The robot's head looks forward when the toy stands, and flips 90 degrees forward so that its crown faces the player. It must stay where it is put and stop at both ends.

Coordinates: x from the toy's middle, y backward, z up from the soles. It turns on a 1.6 mm steel rivet along x at y −8, z 74.2. The rivet is fixed in two ears whose inner faces are 6.6 from the middle. Their tops are at z 76.5 and their fronts at y −10.3, and the corner between the two is rounded 2.5. Behind stands the shoulder wall, its front at y −3.6, up to z 80.3. The chest's top is at z 68.

Two eyes, 5 mm across on 2 × 1.2 mm pegs, sit 9 mm apart. A label of 16 × 9 goes on the crown. The lab lifts the head with 67 N. Keep the top below z 90. Bright finish, 100,000 a year.

A hollow ABS moulding with a chrome finish suits this, cored from below with walls mostly 1.2 to 1.4 mm. The face is 19 mm wide, with two pockets 1.5 deep for the eyes and two raised mouth bars.

The jaw goes between the ears, with pads that leave 0.15 a side. Each cheek grips the rivet over 0.8 mm in a 1.51 bore, 0.09 tight, and that friction holds the pose. The rest of the bore is a slip fit.

The chin's underside is 2.3 mm above the rivet. Upright it rests on the ears' tops; flipped, the same face meets their fronts, so no separate stops are needed.

The jaw's lower rear corner would swing about 4.9 mm from the rivet and strike the shoulder wall, which is only 4.4 away. A 2.3 bevel brings that down to 4.2.

The part in CadQuery (millimetres):

```python
"""Head."""

from math import radians, tan
import cadquery as cq

HEIGHT = 85
WALL = 1.3
DRAFT = 1
PIN_DRAFT = 0.6  # cores of the hollow
PLAY = 0.15  # a side, between mouldings that slide
EDGE_R = 0.6
LEAD_IN = 0.3
ROOT_R = 0.4  # inside corners
SIDES = (1, -1)  # the robot's left is +x
RIVET_D = 1.6
LAND_D, LAND_L, SLIP_D = RIVET_D - 0.09, 1.6, RIVET_D + 0.06
YOKE_FRONT = -3.6
FACE_W, FACE_Y, HEAD_BACK, CHIN_Z = 19, -13.5, YOKE_FRONT - 0.2, 76.5
CROWN_R, CHIN_R, FACE_BEVEL = 1.4, 0.7, 0.2
HEAD_WALL = 1.2
HEAD_PARTING = CHIN_Z + CHIN_R
GOGGLE_W, GOGGLE_H, GOGGLE_R, GOGGLE_DEPTH = 7.7, 6.3, 1.5, 1.5
EYE_PITCH, EYE_Z = 9, (CHIN_Z + HEIGHT) / 2
EYE_PEG_D, EYE_PEG_L = 2, 1.2
JAW_HALF, JAW_FRONT, JAW_BACK, JAW_BOTTOM = 6.3, -11.2, -5.3, 70
JAW_CHEEK, JAW_WALL, JAW_BEVEL = 1.4, 1.4, 2.3
MOUTH_BARS, MOUTH_PROUD = [(9.3, 1.6, 74.4), (11.9, 1.2, 72.1)], 0.8  # length, height, level
NECK_Y, NECK_Z = -8, 74.2
EAR_IN = 6.6
JAW_PAD_W, JAW_PAD_R, JAW_PAD_X = 5, 2, EAR_IN - PLAY  # pads on the jaw, between the ears


def lean(depth, angle=DRAFT):
    return depth * tan(radians(angle))


def oblong(width, height, radius):
    return cq.Sketch().rect(width, height).vertices().fillet(radius)


def core(xs, ys, z, depth, radius):
    """A drafted core with rounded corners, standing on level z."""
    return (
        cq.Workplane("XY", origin=(sum(xs) / 2, sum(ys) / 2, z))
        .placeSketch(oblong(xs[1] - xs[0], ys[1] - ys[0], radius))
        .extrude(depth, taper=PIN_DRAFT)
    )


def make_head():
    half = FACE_W / 2

    # Goggle block, with a jaw under it
    rise = HEIGHT - HEAD_PARTING
    crown = half - lean(rise)
    head = (
        cq.Workplane("XZ", origin=(0, HEAD_BACK, 0))
        .polyline([
            (-half, CHIN_Z), (half, CHIN_Z), (half, HEAD_PARTING),
            (crown, HEIGHT), (-crown, HEIGHT), (-half, HEAD_PARTING),
        ])
        .close()
        .extrude(HEAD_BACK - FACE_Y)
        .edges("|Y and <Z").fillet(CHIN_R - 0.05)
        .edges("|Y and >Z").fillet(CROWN_R)
    )
    slant = (
        cq.Workplane("YZ")
        .polyline([
            (HEAD_BACK, HEAD_PARTING), (HEAD_BACK + 1, HEAD_PARTING),
            (HEAD_BACK + 1, HEIGHT + 1), (HEAD_BACK - lean(rise + 1), HEIGHT + 1),
        ])
        .close()
        .extrude(FACE_W, both=True)
    )
    head = head.cut(slant).faces("<Y").edges().chamfer(FACE_BEVEL)
    jaw = (
        cq.Workplane("YX", origin=(0, (JAW_FRONT + JAW_BACK) / 2, CHIN_Z))
        .rect(JAW_BACK - JAW_FRONT, 2 * JAW_HALF)
        .extrude(CHIN_Z - JAW_BOTTOM, taper=DRAFT)
    )
    head = head.union(jaw).faces("<Z").edges(">Y").chamfer(JAW_BEVEL)

    # Goggles, holes for the eyes, and the mouth
    eye_r, eye_depth = (EYE_PEG_D + 0.2) / 2, EYE_PEG_L + 0.2
    for s in SIDES:
        x = s * EYE_PITCH / 2
        goggle = (
            cq.Workplane("ZX", origin=(x, FACE_Y, EYE_Z))
            .placeSketch(oblong(GOGGLE_H, GOGGLE_W, GOGGLE_R))
            .extrude(GOGGLE_DEPTH, taper=5)
        )
        eye = (
            cq.Workplane("XY", origin=(x, FACE_Y + GOGGLE_DEPTH, EYE_Z))
            .polyline([
                (0, -0.1), (eye_r + LEAD_IN + 0.1, -0.1), (eye_r, LEAD_IN),
                (eye_r, eye_depth), (0, eye_depth),
            ])
            .close()
            .revolve(360, (0, 0), (0, 1))
        )
        head = head.cut(goggle).cut(eye)
    for length, high, z in MOUTH_BARS:
        bar = (
            cq.Workplane("XZ", origin=(0, JAW_FRONT + 0.2, z))
            .rect(length, high)
            .extrude(MOUTH_PROUD + 0.2, taper=5)
        )
        head = head.union(bar)

    # Cored from below
    inside, roof, rear = JAW_HALF - JAW_CHEEK, HEIGHT - WALL, HEAD_BACK - HEAD_WALL
    hollow = core((-inside, inside), (JAW_FRONT + JAW_WALL, rear), JAW_BOTTOM, roof - JAW_BOTTOM, EDGE_R)
    head = head.cut(hollow.faces(">Z").edges().fillet(ROOT_R))
    side = core(
        (EAR_IN, half - HEAD_WALL), (FACE_Y + GOGGLE_DEPTH + HEAD_WALL, rear), CHIN_Z, roof - CHIN_Z, ROOT_R
    )
    head = head.cut(side).cut(side.mirror("YZ"))

    # Pads between the ears; each cheek has half of the land that grips the neck rivet
    low = NECK_Z - JAW_PAD_W / 2
    pad = (
        cq.Workplane("XY", origin=(JAW_PAD_X - JAW_CHEEK / 2, NECK_Y - JAW_PAD_W / 2, low))
        .box(JAW_CHEEK / 2, JAW_PAD_W, CHIN_Z + 1 - low, centered=False)
        .edges("|X and <Z").fillet(JAW_PAD_R)
    )
    slip, tight, land = SLIP_D / 2, LAND_D / 2, inside + LAND_L / 2
    bore = (
        cq.Workplane("XY", origin=(0, NECK_Y, NECK_Z))
        .polyline([
            (0, 0), (JAW_PAD_X + 0.1, 0), (JAW_PAD_X + 0.1, slip + LEAD_IN + 0.1),
            (JAW_PAD_X - LEAD_IN, slip), (land + 0.2, slip), (land, tight), (0, tight),
        ])
        .close()
        .revolve(360, (0, 0), (1, 0))
    )
    head = head.union(pad).union(pad.mirror("YZ"))
    return head.cut(bore).cut(bore.mirror("YZ"))


result = make_head()
```
